This part hangs a robot thumb's first hinge under the palm frame. Five a year. Measure from the hinge axis, x toward the part and z toward the palm.

The hinge half ends in a tongue 7 mm wide and 2.4 mm thick, centred on z = 0, with a round end at x = 15 and an M2 screw at x = 11. Its full-width leaf ends at x = 7, and 1.3 mm radii join the tongue to it. An actuator bracket stands on the part's back at z = -3, on the same screw, with a 1.52 mm peg at x = 13.7.

The frame's underside is at z = 15. It has a pocket 1.5 mm deep, 9.03 mm along x and 10.03 mm across, centred on x = 20.5. Its corners have 1.6 mm radii, except the one at low x and positive y, which has 4 mm because a lead passes there. Two M2.5 screws come down at x = 20.5, 5.2 mm apart.

Loads are 0.75 Nm bending at the hinge and 1.1 Nm twist about the screws' direction.

The hinge sits 15 mm below the frame, so the part is an L: a flat arm for the hinge and an upright post. I mill it in one piece from 7075, as a joint between arm and post would add play to the thumb.

The arm is 10 mm wide and 4.2 mm high, level with the top of the tongue. Beside the pocket two strips of 1.46 x 4.2 mm remain. Alone they take the 0.75 Nm with 87 MPa. A slot in the pocket's floor keys the bracket's peg.

The post is 9 x 10 mm and enters the frame by 1.5 mm. With 0.03 mm of play, this spigot takes the twist and aims the thumb, so the two screws only have to clamp. Their threads are 7.5 mm deep. The 4 mm corner runs down the whole post to let the lead pass, and a 0.3 mm chamfer helps the spigot in.

CAD program (FreeCAD, mm):

```python
"""Thumb root. Hangs the opposition hinge under the frame"""

import FreeCAD as App
import Part
from FreeCAD import Vector

PITCH = {2: 0.4, 2.5: 0.45, 3: 0.5, 4: 0.7, 5: 0.8}
CLEAR = {2: 2.2, 2.5: 2.8, 3: 3.4, 4: 4.5, 5: 5.5}
LEAD_IN = 0.3
HINGE_W = 10
BACK = 3
TONGUE_END = 15
TONGUE_W = 7
TONGUE_T = 2.4
SCREW_X = 11
SEAT_START = 7.5
SEAT_END = 16
SEAT_PLAY = 0.04
SEAT_MOUTH = 0.5
ARM_T = BACK + TONGUE_T / 2  # from the back up to the top of the tongue
PEG_X = 2.7
PEG_SLOT = 1.6
PALM_TOP = 60
PLATE_T = 2
SPACER_H = 4
FRAME_T = 7
FRAME_TOP = PALM_TOP - PLATE_T - SPACER_H
FRAME_BOTTOM = FRAME_TOP - FRAME_T
OPPOSITION_AT = (18.8, 58.8, 32)
ROOT_POST_L = 9
ROOT_POST_R = 4
ROOT_SCREW_GAP = 5.2
ROOT_SPIGOT = 1.5
ROOT_CORNER_R = 1.6
ROOT_SCREWS = [(SEAT_END + ROOT_POST_L / 2, side * ROOT_SCREW_GAP / 2) for side in (-1, 1)]


def turned(outline):
    """A solid of revolution about z through (radius, z) points."""
    points = [Vector(r, 0, z) for r, z in outline]
    face = Part.Face(Part.makePolygon(points + points[:1]))
    return face.revolve(Vector(0, 0, 0), Vector(0, 0, 1), 360)


def tap_drill_depth(d, depth):
    return depth + 1.6 * PITCH[d]


def tapped_hole(d, depth):
    core, deep = (d - PITCH[d]) / 2, tap_drill_depth(d, depth)
    return turned([(0, 0), (d / 2, 0), (d / 2, -depth), (core, -depth), (core, -deep), (0, -deep - 0.6 * core)])


def tongue_seat():
    """The pocket for a hinge half, the hole for its screw and the keyway for a bracket's peg, in that half's frame."""
    half, centre = TONGUE_W / 2 + SEAT_PLAY, TONGUE_END - TONGUE_W / 2
    floor = -TONGUE_T / 2
    side = [(centre, half), (SEAT_START + SEAT_MOUTH, half), (SEAT_START - SEAT_MOUTH, half + 2 * SEAT_MOUTH)]
    outline = side + [(x, -y) for x, y in reversed(side)]
    sides = Part.makePolygon([Vector(x, y, floor) for x, y in outline])
    end = Part.Arc(Vector(centre, -half, floor), Vector(centre + half, 0, floor), Vector(centre, half, floor))
    pocket = Part.Face(Part.Wire(sides.Edges + [end.toShape()])).extrude(Vector(0, 0, TONGUE_T + SEAT_PLAY))

    hole = Part.makeCylinder(CLEAR[2] / 2, BACK, Vector(SCREW_X, 0, -BACK))

    r, peg = PEG_SLOT / 2, SCREW_X + PEG_X
    a, b = Vector(SCREW_X, -r, -BACK), Vector(peg, -r, -BACK)
    c, d = Vector(peg, r, -BACK), Vector(SCREW_X, r, -BACK)
    slot = Part.Wire([
        Part.LineSegment(a, b).toShape(),
        Part.Arc(b, Vector(peg + r, 0, -BACK), c).toShape(),
        Part.LineSegment(c, d).toShape(),
        Part.Arc(d, Vector(SCREW_X - r, 0, -BACK), a).toShape(),
    ])
    keyway = Part.Face(slot).extrude(Vector(0, 0, BACK))
    return pocket.multiFuse([hole, keyway])


ROOT_TOP, ROOT_THREAD_DEPTH = FRAME_BOTTOM - OPPOSITION_AT[2], 7.5


def root_post(height):
    post = Part.makeBox(ROOT_POST_L, HINGE_W, height, Vector(SEAT_END, -HINGE_W / 2, 0))
    corner = Vector(SEAT_END, HINGE_W / 2, height / 2)
    uprights = [e for e in post.Edges if abs(e.CenterOfMass.z - height / 2) < 0.01]
    post = post.makeFillet(ROOT_CORNER_R, [e for e in uprights if e.CenterOfMass.distanceToPoint(corner) > 0.01])
    lead_side = [e for e in post.Edges if e.CenterOfMass.distanceToPoint(corner) < 0.01]
    return post.makeFillet(ROOT_POST_R, lead_side)  # the thumb's lead passes here


top = ROOT_TOP + ROOT_SPIGOT
arm = Part.makeBox(SEAT_END + ROOT_POST_L - SEAT_START, HINGE_W, ARM_T, Vector(SEAT_START, -HINGE_W / 2, -BACK))
root = arm.fuse(root_post(top)).removeSplitter()
root = root.makeChamfer(LEAD_IN, [e for e in root.Edges if e.CenterOfMass.z > top - 0.01])
root = root.cut(tongue_seat())
for x, y in ROOT_SCREWS:
    root = root.cut(tapped_hole(2.5, ROOT_THREAD_DEPTH).translated(Vector(x, y, top)))

result = root.removeSplitter()
Part.show(result)
```
